- Job: close a three-blade folding propeller hub from above and share the blades' outward pull.
- Datum: the hub's flat top, on the shaft's axis.
- Three bosses, 5 mm across and tapped M3, end at this level 21 mm from the axis and 120° apart. A solid core between them ends level too.
- Round each boss a PTFE washer 10 mm across bears upward against this part.
- The 4 mm motor shaft stands 2 mm above the datum. Two M3 screws, 6 mm either side of it and in line with one boss, clamp the stack to the motor.
- Each blade pulls outward with up to 340 N at 7,100 rpm; count on half of it here.
- Used outdoors. Yearly need: 400.

This is a flat part, so it is cut from 2 mm 7075 sheet by laser. It has three arms ending in 5.5 mm radius eyes, which cover the 10 mm washers, and hollow flanks that draw in to 11.5 mm from the axis between them.

The three pivot holes matter most, because the pull passes through them. They are 3.1 mm, close on an M3 screw, and are drilled in a jig after cutting so that their spacing matches the bosses. With half the pull, 170 N, the section beside a hole carries 170 / (7.9 × 2) = 11 MPa, so 2 mm is ample.

The shaft gets a 4.4 mm hole, which leaves the centring to the hub below. The two motor screws get 3.4 mm. Three slots of 6 × 2.5 mm lie along the arms. Tumbling takes off the burrs before anodising.

The part in build123d (millimetres):

```python
"""Hub cap."""

from build123d import *

SIDES = (-1, 1)
CLEAR_M3 = 3.4
DOWEL_PLAY = 3.1
PROP_SCREW_X = 6
SHAFT_D = 4
PIVOT_R = 21
EYE_R = 5.5
HUB_WAIST = 11.5
HUB_CAP_T = 2
HUB_SLOT, HUB_SLOT_W = (10.5, 16.5), 2.5
FLANK_AT = (PIVOT_R ** 2 - (HUB_WAIST - EYE_R) ** 2) / (PIVOT_R - 2 * (HUB_WAIST - EYE_R))  # centre of a hollow flank that touches two eyes


def hub_outline():
    eye, flank = Vector(PIVOT_R, 0), Vector(FLANK_AT, 0).rotate(Axis.Z, 60)
    touch = eye + (flank - eye).normalized() * EYE_R
    back = Vector(touch.X, -touch.Y)
    with BuildSketch() as outline:
        with BuildLine():
            for a in (0, 120, 240):
                ThreePointArc(*[p.rotate(Axis.Z, a) for p in (back, Vector(PIVOT_R + EYE_R, 0), touch)])
                ThreePointArc(touch.rotate(Axis.Z, a), Vector(HUB_WAIST, 0).rotate(Axis.Z, a + 60), back.rotate(Axis.Z, a + 120))
        make_face()
    return outline.sketch


outline = hub_outline()
with BuildPart() as cap:
    with BuildSketch():
        add(outline)
        Circle((SHAFT_D + 0.4) / 2, mode=Mode.SUBTRACT)
        with Locations(*[(s * PROP_SCREW_X, 0) for s in SIDES]):
            Circle(CLEAR_M3 / 2, mode=Mode.SUBTRACT)
        with PolarLocations(PIVOT_R, 3):
            Circle(DOWEL_PLAY / 2, mode=Mode.SUBTRACT)
        with PolarLocations(sum(HUB_SLOT) / 2, 3):
            SlotOverall(HUB_SLOT[1] - HUB_SLOT[0], HUB_SLOT_W, mode=Mode.SUBTRACT)
    extrude(amount=HUB_CAP_T)

result = cap.part
```
